A 3.6 kg battery stands in a steel box that is larger than it is, and the box tilts and swings on a crane. Design what keeps the battery from sliding forward or lifting. The yearly need is 1,000.

Zero is the inside lower rear corner, seen from the side. The room is 132 mm deep and 163 mm high. The battery fills the first 95 mm of depth and 151 mm of height. Two grommets with 21 mm flanges sit in the side wall next to the mast, both 114 mm forward, at heights 22.5 and 140.5 mm; keep them open for cable and air. Their flanges lie outside the box; inside, a cone 17.4 mm across stands out 3 mm. The terminals are on the battery's front, 135 mm up, and the nearer one begins 16 mm from that wall.

The battery must come out sideways, away from that wall, without tools. A lid closes that side, and its foam cushion of 70 x 120 mm, centred 48 mm forward, presses the battery against the wall. Some damp.

The gaps are 37 mm in front of the battery and 12 mm over it, so one flat piece of foam can fill both. It is cut from 8 mm sheet on a steel-rule die, which costs little and suits a soft outline, and is glued to the wall next to the mast. The battery then slides out past it.

In front, a block fills the full 37 mm, from 40 to 124 mm up. That leaves both grommets free. Above the block only an 8 mm neck follows the battery, because the upper grommet's cone begins 2.3 mm beyond it. The neck joins a 12 mm strip over the battery's top.

At 8 mm thick, the foam stays well short of the terminals. Its front edge has 84 x 8 mm to push on. A jolt of 1 g is 35 N, or about 50 kPa, which firm foam can take. This push is 45 mm off the battery's middle and would turn it outward; the lid's cushion, 47 mm behind the battery's front, holds it with 34 N, or 4 kPa.

The model, in FreeCAD:

```python
"""Battery packing. Foam that fills the room over and before the battery.

x runs forward and y up, from the middle of the box; its inside lower rear corner is at x = -66, y = -81.5.
"""

import FreeCAD as App
import Part
from FreeCAD import Vector

BATTERY = (95, 151, 98)
BOX_DEPTH = 135
BOX_H = 166
BOX_T = 1.5
PACKING_T = 8
PACKING_NECK = 8
PACKING_HALF = 42

front, top = BOX_T + BATTERY[0] - BOX_DEPTH / 2, BOX_T + BATTERY[1] - BOX_H / 2
wall, roof, tail = BOX_DEPTH / 2 - BOX_T, BOX_H / 2 - BOX_T, 10 - BOX_DEPTH / 2
outline = Part.makePolygon([
    Vector(front, -PACKING_HALF, 0),
    Vector(wall, -PACKING_HALF, 0),
    Vector(wall, PACKING_HALF, 0),
    Vector(front + PACKING_NECK, PACKING_HALF, 0),
    Vector(front + PACKING_NECK, roof, 0),
    Vector(tail, roof, 0),
    Vector(tail, top, 0),
    Vector(front, top, 0),
    Vector(front, -PACKING_HALF, 0),
])
packing = Part.Face(outline).extrude(Vector(0, 0, PACKING_T))

result = packing
Part.show(result)
```
